- Outer half of a power bank's hinged lid; a solar panel is bonded inside it.
- Datum: x = 0 mid-hinge, y = 0 on the hinge axis, z = 0 at the shut unit's underside; axis at z 15.
- Outline: x −50 to 47.5, y −159 to −6, notched from (−50,−122.5) to (−35.5,−130.9), then to the front.
- Inner frame (the bezel), bonded in: back at z 19.2, edge 1.2 inside the outline; its gate leaves a stub up to 0.5 high on the back at (−46.3,−70).
- Base below: deck's face z 17, lip at the free end z 16.4; right side a half round of radius 7 about z 10, ending at x 45; below z 10 the side comes out to x 47.5, flush with the lid's, and is ribbed alike.
- Hinge: knuckle x ±24.6, radius 5, shared with the inner frame. Pins 5 diameter from x ±16.7 outward; friction rings in seats 7.2 diameter, 3.8 wide, at x ±20.9. Opens 189°, until this piece's rear edge butts on the base's rear wall.
- Screws 1.7 x 6 from below at x ±13, heads seated at z 12.
- Panel leads leave at (−15.5,−14.6) for the knuckle.
- Holding torque 230 N mm; 1 m drop; sun; V-0; 50,000 a year.

It is a thin cover that must also carry half a hinge, so I mould it in light-stabilised PC-ABS V-0 with a 1.8 mm back.

On the right a ribbed skirt comes down to z 10.3 and wraps the base's shoulder. It ends flush with the base's side, 0.3 mm above it, so it gives the thumb no edge to lift. A nail lifts the lid at the free end, where the base's lip lies 0.8 mm below it.

The knuckle is split on the hinge axis and this piece has the upper half. Its bearings and ring seats are then open half rounds that leave the mould without slides, and the rings are laid in. Between x ±18 the knuckle is hollow, with walls of about 1.7 mm, so that the leads can pass. Two 3.6 mm bosses there take the screws, which clamp the halves on the rings.

A shallow pocket behind the panel's pads gives room for solder and sealant. The neck's inner corners are rounded only 0.5 mm. They are the weak spot if the lid is forced back.

The part in FreeCAD (millimetres):

```python
"""Lid shell."""

import math
import FreeCAD as App
import Part
from FreeCAD import Vector

LEFT = -50
RIGHT = 47.5
FRONT = -159
NOTCH_X, NOTCH_Y, NOTCH_ANGLE = -35.5, -122.5, 30
FACET_X, FACET_ANGLE = -10, 5.5
SPLIT = 10
TOP = 21
SHOULDER_X = 45
PLAY = 0.1
DRAFT, SHUT_OFF, VESTIGE = 1, 4, 0.5  # degrees, degrees, and room for what is left of a gate
RIBS, RIB_Y, RIB_PITCH, RIB_W, RIB_H, RIB_STEP = 18, -149, 8, 5, 1, 2.5
AXIS_Z = 15
BARREL_R = 5
KNUCKLE_X = 24.6
LID_FACE, LID_REAR, LID_FLOOR, SKIRT, LID_LIP = 17.2, -6, 19.2, 10.3, 1.1
NECK_X, NECK_SLOPE, NECK_R = 23.3, 9, 0.5
JOG, JOG_L = 0.3, 7.5  # step in the skirt's seam, and how far from the lid's ends
BULKHEAD_X, BARREL_WALL, BEZEL_GATE = 18, 1.7, (-46.3, -70)
PIN_D = 5
RING_SEAT = 7.2
RING_X = 20.9
RING_ROOM = 3.8
PANEL_R = 1.5
PAD_X = -15.5
PAD_Y = -14.6
PAD_PITCH = 5
SCREW_L = 6
PILOT = 1.3
BOSS_D = 4
KNUCKLE_SEAT = 12
UNDER_HEAD = 1.2
KNUCKLE_SCREWS = [(-13, 0), (13, 0)]
FAR = 200


def tan(angle):
    return math.tan(math.radians(angle))


def notched(left, right, front, rear, notch_x, notch_y):
    """The plan of housing and panels: one corner notched, the front faceted beside it."""
    return [(left, rear), (left, notch_y), (notch_x, notch_y - (notch_x - left) * tan(NOTCH_ANGLE)),
            (notch_x, front + (FACET_X - notch_x) * tan(FACET_ANGLE)), (FACET_X, front), (right, front), (right, rear)]


LID = notched(LEFT, RIGHT + 2, FRONT, LID_REAR, NOTCH_X, NOTCH_Y)


def rect(x0, x1, y0, y1):
    return [(x0, y0), (x1, y0), (x1, y1), (x0, y1)]


def around(x, y, w, d):
    return rect(x - w / 2, x + w / 2, y - d / 2, y + d / 2)


def grown(points, d):
    """A counterclockwise outline with every side moved out by d, its corners kept sharp."""
    corners = []
    for (x0, y0), (x1, y1), (x2, y2) in zip(points[-1:] + points[:-1], points, points[1:] + points[:1]):
        a = math.atan2(y1 - y0, x1 - x0)
        b = math.atan2(y2 - y1, x2 - x1)
        k = d / (1 + math.cos(a - b))
        corners.append((x1 + k * (math.sin(a) + math.sin(b)), y1 - k * (math.cos(a) + math.cos(b))))
    return corners


def rounded(points, z, r, inset=0):
    """A counterclockwise outline at z, its corners rounded by r before it was moved in by inset."""
    points = [Vector(x, y, z) for x, y in points]
    arcs = []
    for before, corner, after in zip(points[-1:] + points[:-1], points, points[1:] + points[:1]):
        u = (before - corner).normalize()
        v = (after - corner).normalize()
        radius = r - inset if u.cross(v).z < 0 else r + inset
        half_angle = u.getAngle(v) / 2
        length = radius / math.tan(half_angle)
        middle = corner + (u + v).normalize() * (radius / math.sin(half_angle) - radius)
        arcs.append((corner + u * length, middle, corner + v * length))
    edges = []
    for arc, following in zip(arcs, arcs[1:] + arcs[:1]):
        edges.append(Part.Arc(*arc).toShape())
        edges.append(Part.LineSegment(arc[2], following[0]).toShape())
    return Part.Wire(edges)


def slab(points, z0, z1, grow=0, r=0, angle=DRAFT):
    """An outline, grown and rounded, from z0 to z1; it narrows toward z1 by the angle."""
    points = grown(points, grow)
    inset = (z1 - z0) * tan(angle)
    narrowed = grown(points, -inset)
    if r:
        return Part.makeLoft([rounded(points, z0, r), rounded(narrowed, z1, r, inset)], True, True)
    bottom = [Vector(x, y, z0) for x, y in points]
    top = [Vector(x, y, z1) for x, y in narrowed]
    outlines = [bottom, top]
    for i in range(len(points)):
        outlines.append([bottom[i - 1], bottom[i], top[i], top[i - 1]])
    faces = [Part.Face(Part.makePolygon(outline + outline[:1])) for outline in outlines]
    return Part.Solid(Part.Shell(faces))


def side(r, x):
    """The product's section: 2 r thick about the seam, ending in a half round at x."""
    low = Vector(x - r, -FAR, SPLIT - r)
    high = Vector(x - r, -FAR, SPLIT + r)
    back = Vector(-FAR, 0, 0)
    arc = Part.Arc(low, Vector(x, -FAR, SPLIT), high).toShape()
    lines = Part.makePolygon([high, high + back, low + back, low])
    return Part.Face(Part.Wire([arc] + lines.Edges)).extrude(Vector(0, 2 * FAR, 0))


def across(start, middle, end, points, x):
    """A section in y and z, an arc and then straight lines, from -x to x."""
    start, middle, end, *points = [Vector(-x, y, z) for y, z in [start, middle, end, *points]]
    arc = Part.Arc(start, middle, end).toShape()
    lines = Part.makePolygon([end, *points, start])
    return Part.Face(Part.Wire([arc] + lines.Edges)).extrude(Vector(2 * x, 0, 0))


def post(places, d, z0, z1, angle=DRAFT):
    """Round bosses or cores of diameter d at z0, narrowing toward z1."""
    return [Part.makeCone(d / 2, d / 2 - (z1 - z0) * tan(angle), z1 - z0, Vector(x, y, z0)) for x, y in places]


def pilots(places, z0, z1):
    """Cored holes for the screws, pointed like them."""
    z = z1 - 0.8
    return [Part.makeCylinder(PILOT / 2, z - z0, Vector(x, y, z0)) for x, y in places] + post(places, PILOT, z, z1, 25)


def journal(d, x0, x1):
    """Rounds on the hinge's axis, between x0 and x1 on both sides."""
    return [Part.makeCylinder(d / 2, x1 - x0, Vector(x, 0, AXIS_Z), Vector(-1, 0, 0)) for x in (x1, -x0)]


def grip_ribs(r, z0, z1):
    """The ribs on the round side; the first has a half step before it."""
    rib = slab(rect(RIGHT - r, RIGHT + 2, -RIB_W / 2, RIB_W / 2), z0, z1, angle=2).common(side(r - 0.3, RIGHT + RIB_H))
    step = slab(rect(RIGHT - r, RIGHT + 2, RIB_Y - RIB_W / 2 - RIB_STEP, RIB_Y), z0, z1, angle=2).common(side(r - 0.4, RIGHT + RIB_H / 2))
    return [step] + [rib.translated(Vector(0, RIB_Y + i * RIB_PITCH, 0)) for i in range(RIBS)]


def knuckle_room():
    """What lies above the split of the middle knuckle, behind the lid's face."""
    return slab(rect(-KNUCKLE_X - 2, KNUCKLE_X + 2, -BARREL_R, BARREL_R + 2), AXIS_Z, TOP + 5, angle=-SHUT_OFF)


def knuckle_bores():
    """Bearings of the pins and seats of the friction rings."""
    return journal(PIN_D + 2 * PLAY, BULKHEAD_X - 1, KNUCKLE_X + 0.5) + journal(RING_SEAT, RING_X - RING_ROOM / 2, RING_X + RING_ROOM / 2)


def lid_inside():
    """The room that the shut lid leaves for the deck."""
    return side(LID_FACE - SPLIT, SHOULDER_X + 2 * PLAY)


def lid_seat(play):
    """The bezel's outside, or with play its seat in the shell."""
    seam = RIGHT - LID_LIP - PLAY + play
    neck = slab(rect(-NECK_X, NECK_X, -10, -BARREL_R + 1), LID_FACE, TOP, play, angle=0.6).cut(knuckle_room())
    return (
        slab(LID, SPLIT, TOP, -LID_LIP - PLAY + play, angle=0.6)
        .fuse(neck)
        .common(side(LID_FLOOR - SPLIT, seam + JOG / 2))
        .cut(slab(rect(seam - JOG / 2, FAR, FRONT + JOG_L + play, LID_REAR - JOG_L - play), SPLIT, TOP, angle=-DRAFT))
        .removeSplitter()
    )


def pad_pocket():
    return slab(around(PAD_X, PAD_Y + 2, 2 * PAD_PITCH + 1, 9), LID_FLOOR - 1, LID_FLOOR + 0.75, r=PANEL_R)


def shell_hollows():
    """The hollow of the knuckle's upper half, and the pockets behind the panel's pads and the bezel's gate."""
    r = BARREL_R - BARREL_WALL
    hollow = across(
        (r, AXIS_Z),
        (r * 0.6, AXIS_Z + r * 0.8),
        (0, AXIS_Z + r),
        [(-BARREL_R, LID_FLOOR), (-8, LID_FLOOR), (-8, AXIS_Z - 1), (r, AXIS_Z - 1)],
        KNUCKLE_X,
    ).common(slab(rect(-BULKHEAD_X, BULKHEAD_X, -10, 10), AXIS_Z - 1, TOP))
    return [hollow, pad_pocket(), *post([BEZEL_GATE], 4.5, LID_FLOOR - 1, LID_FLOOR + VESTIGE, SHUT_OFF), *knuckle_bores()]


slope = math.radians(NECK_SLOPE)
crown = (BARREL_R * math.sin(slope), AXIS_Z + BARREL_R * math.cos(slope))
neck_top = (crown[0] - (TOP - crown[1]) / tan(NECK_SLOPE), TOP)
half = [(KNUCKLE_X + 3, -10), (KNUCKLE_X + 3, LID_REAR - PLAY), (KNUCKLE_X, LID_REAR - PLAY), (KNUCKLE_X, 10)]  # the neck's plan, rounded at its root

shell = (
    slab(LID, SKIRT, TOP, angle=0.6)
    .common(side(TOP - SPLIT, RIGHT))
    .fuse(grip_ribs(TOP - SPLIT, SKIRT, TOP + 1))
    .cut(lid_inside())
    .removeSplitter()
)

# Neck and upper half of the middle knuckle
middle = (math.pi / 2 - slope) / 2
neck = across(
    (BARREL_R, AXIS_Z),
    (BARREL_R * math.cos(middle), AXIS_Z + BARREL_R * math.sin(middle)),
    crown,
    [
        neck_top,
        (-8, TOP),
        (-8, LID_FACE),
        (-BARREL_R - (LID_FACE - AXIS_Z) * tan(SHUT_OFF), LID_FACE),
        (-BARREL_R, AXIS_Z),
    ],
    KNUCKLE_X + 2,
).common(slab(half + [(-x, y) for x, y in reversed(half)], AXIS_Z, TOP, r=NECK_R, angle=0.6))
shell = shell.fuse(neck).removeSplitter()

for hollow in [lid_seat(PLAY), *shell_hollows()]:
    shell = shell.cut(hollow)
shell = shell.fuse(post(KNUCKLE_SCREWS, BOSS_D - 0.4, KNUCKLE_SEAT + UNDER_HEAD, LID_FLOOR, -DRAFT))
shell = shell.cut(pilots(KNUCKLE_SCREWS, KNUCKLE_SEAT + UNDER_HEAD, KNUCKLE_SEAT + SCREW_L + 0.55))

result = shell.removeSplitter()
Part.show(result)
```
